- Pivot bearing for a gripper's links, 3,000 a year.
- It turns in a reamed 5 mm hole in a 3 mm aluminium plate.
- Datum: the plate's upper face. A link or crank lies with its underside 5 mm above it. A washer, 7 mm across, lies below the plate, and a second link below the washer.
- An M3 screw runs through upper link or crank, bush, washer and lower link and is tightened hard with a lock nut. The links must still swing freely, about 60 degrees.
- A finger carries 0.1 kg some 77 mm out from its links, which tries to tilt them: about 0.08 N m.
- Dry running, in dust.

The screw must be tight and the joint free, so the bush takes the clamping and the plate only guides it. The journal is 3.2 mm long in a 3 mm plate, which leaves 0.1 mm on each side however hard the nut is tightened.

Above the plate a collar of 7 mm carries the link at its height. It is 4.9 mm long, which with the 0.1 mm of play makes up the 5 mm. Collar and washer have the same diameter, but the plate's hole takes the tilt: 0.07 mm of play over 2.8 mm of journal lets the bush lean 1.4 degrees, and the two faces bear together only at 1.6 degrees (0.2 mm over 7 mm). The 0.08 N m thus presses on the hole's two edges with just under 30 N each; the faces join in once the hole or journal has worn by about 0.01 mm.

The journal is 4.93 mm in the 5 mm hole, loose enough to run dry with some dust. A 0.3 mm chamfer leads it in. The bore is 3.1 mm for the M3 screw. Brass comes off the lathe in one chucking; thin nickel keeps it clean.

The part in build123d (millimetres):

```python
"""Plate bush. The journal's lower end is z = 0, and the plate's upper face lies at z = 3.1; CRANK_Z and BUSH_Z are heights from the plate's middle."""

from build123d import *

BUSH_BORE = 3.1
BUSH_LEAD = 0.3
JAW_SHEET = 3
BUSH_HOLE = 5
BUSH_COLLAR = 7
BUSH_PLAY = 0.1
CRANK_Z = 6.5
BUSH_Z = -JAW_SHEET / 2 - BUSH_PLAY
UP = (Align.CENTER, Align.CENTER, Align.MIN)
PLATE_JOURNAL, FINGER_JOURNAL = ((BUSH_HOLE - 0.07, n * (JAW_SHEET + 2 * BUSH_PLAY)) for n in (1, 2))
PLATE_COLLAR, FINGER_COLLAR = ((BUSH_COLLAR, CRANK_Z - BUSH_Z - j[1]) for j in (PLATE_JOURNAL, FINGER_JOURNAL))
journal = PLATE_JOURNAL
collar = PLATE_COLLAR

with BuildPart() as part:
    Cylinder(journal[0] / 2, journal[1], align=UP)
    chamfer(part.edges().sort_by(Axis.Z)[0], BUSH_LEAD)
    with Locations((0, 0, journal[1])):
        Cylinder(collar[0] / 2, collar[1], align=UP)
    Cylinder(BUSH_BORE / 2, journal[1] + collar[1], align=UP, mode=Mode.SUBTRACT)

result = part.part
```
